Design the lamp window for our drone's left front leg; it carries the lamp's board too. Datum: centre of the motor's face above the leg, x outward, y toward the tail, z up.

The opening, at x 14, has its corners at (y, z) −7.2, −11.4; 8, −11.4; 7.2, −29.4; 1.7, −36; −4.6, −29.4. Its sides flare outward by 4°. A nick in its top edge, 2.4 mm wide about y 0.8 and 0.4 mm high, clears the scar of the window's gate. The leg round it is 1.2 mm thick. Outside it blends from a 15 mm radius at z −4 through ellipses: at z −15, half axes 12.8 (x) and 12 (y) about y 0.4; at z −28, 10.2 and 9.2 about x −0.4, y 1.7; at z −48.4, 6 and 6.8 about x −1, y 3.6.

The lamp board, 6.4 × 8 mm, faces outward at x 6, centred on y 0.8, z −18.5, with its LED in the middle. Window and board go in together from outside. Outdoor use; 50,000 a year.

The window follows the leg's own curve, so it reads as one surface. I let it stand 0.3 mm proud, because a flush joint would show every tolerance as a step. It reaches 1 mm inward from the leg's surface, about 1.3 mm thick in all, and has 0.1 mm of room along each edge for glue. Nothing on window or leg stops it at that height: with sides at 4°, the room lets it sink 0.1 / tan 4° = 1.4 mm, to 1.1 mm below the leg's surface. So a gluing jig rests on the leg and holds the window by a suction cup, 0.3 mm proud, until the glue has set.

Tinted polycarbonate lets the lamp through and hides the board. It is injection moulded, in a mould of two halves, with its gate on the top edge at y 0.8, where the leg's nick clears the scar.

The board needs a seat at x 6, well behind the curved skin. A ring grows inward from the window to that level, 6.2 mm across outside at its end and about 5 mm inside, so the LED shines through the middle and the board is glued to the rim. Window and lamp are then one unit that passes through the opening from outside, and the leg needs no bracket.

The ring is thin for the sake of the outer face. Its wall is about 0.7 mm at the root, just over half the window's 1.3 mm, where 60% is the usual limit. With the same bore, a ring 7.2 mm across at its end would have 1.2 mm there, 90%, and a sink mark would show outside. The rim is still nearly 0.6 mm wide for the board's glue.

CAD program (FreeCAD, mm):

```python
"""Leg window left."""

import math

import FreeCAD as App
import Part
from FreeCAD import Vector

PIN_DRAFT = 0.7
LEG_ROWS = [(-4, 0, 0, 15, 15), (-15, 0, 0.4, 12.8, 12), (-28, -0.4, 1.7, 10.2, 9.2), (-48.4, -1, 3.6, 6, 6.8)]  # height, centre and half axes
WINDOW = [(-7.2, -11.4), (8, -11.4), (7.2, -29.4), (1.7, -36), (-4.6, -29.4)]
WINDOW_PROUD = 0.3  # set by the gluing jig
LEG_LAMP = (6, 0.8, -18.5)
LEG_LAMP_RING = (6.2, 4.8)  # outside and bore; a thicker wall would leave a sink mark on the window's face


def tan(degrees):
    return math.tan(math.radians(degrees))


def inset(points, by):
    """A polygon with each side moved inward."""
    ring = [Vector(*p) for p in points]
    sides = list(zip(ring, ring[1:] + ring[:1]))
    turn = math.copysign(1, sum(a.cross(b).z for a, b in sides))
    normals = [Vector(0, 0, turn).cross(b - a).normalize() for a, b in sides]
    return [p + (m + n) * (by / (1 + m.dot(n))) for p, m, n in zip(ring, normals[-1:] + normals, normals)]


def outline(ring, blend):
    """A closed wire through the points, its corners blended over that length."""
    def toward(k, m):
        side = ring[m] - ring[k]
        length = min(blend, 0.4 * side.Length)
        return ring[k] + side.normalize() * length

    edges = []
    for k, corner in enumerate(ring):
        after = (k + 1) % len(ring)
        curve = Part.BezierCurve()
        curve.setPoles([toward(k, k - 1), corner, toward(k, after)])
        edges += [curve.toShape(), Part.LineSegment(toward(k, after), toward(after, k)).toShape()]
    return Part.Wire(edges)


def drafted(plan, x0, x1, draft, blend):
    """A prism with that plan at x0, which leans in toward x1."""
    ends = ((plan, x0), (inset(plan, abs(x1 - x0) * tan(draft)), x1))
    # sketches read (y, z), and their height is x
    wires = [outline([Vector(x, p.x, p.y) for p in points], blend) for points, x in ends]
    return Part.makeLoft(wires, True, True)


def peg(y, z, root, tip, d, draft=PIN_DRAFT):
    """A round boss or core pin, d across at its tip."""
    length = abs(tip - root)
    return Part.makeCone(d / 2 + length * tan(draft), d / 2, length, Vector(root, y, z), Vector(tip - root, 0, 0))


def leg_body(wall=0):
    last = len(LEG_ROWS) - 1
    sections = []
    for k, (z, u, w, a, b) in enumerate(LEG_ROWS):
        centre = Vector(u, w, z + max(wall, 0) * (k == last))
        a, b = a - wall * 1.03, b - wall * 1.03
        edge = Part.Ellipse(centre, max(a, b), min(a, b)).toShape()
        if b > a:
            edge.rotate(centre, Vector(0, 0, 1), 90)
        sections.append(Part.Wire([edge]))
    return Part.makeLoft(sections, True, False, False, 8)


def window_prism(grow=0, reach=30):
    return drafted(inset(WINDOW, 0.7 - grow), 4, reach, -4, 0.6)


def make_leg_window_left():
    """Tinted; the lamp board is glued on the ring behind it."""
    u, w, z = LEG_LAMP
    window = leg_body(-WINDOW_PROUD).common(window_prism(-0.1)).cut(leg_body(1))
    ring = peg(w, z, 16, u, LEG_LAMP_RING[0]).cut(peg(w, z, u - 1, 17, LEG_LAMP_RING[1]))
    return window.fuse(ring.common(leg_body(0.4))).removeSplitter()


result = make_leg_window_left()
Part.show(result)
```
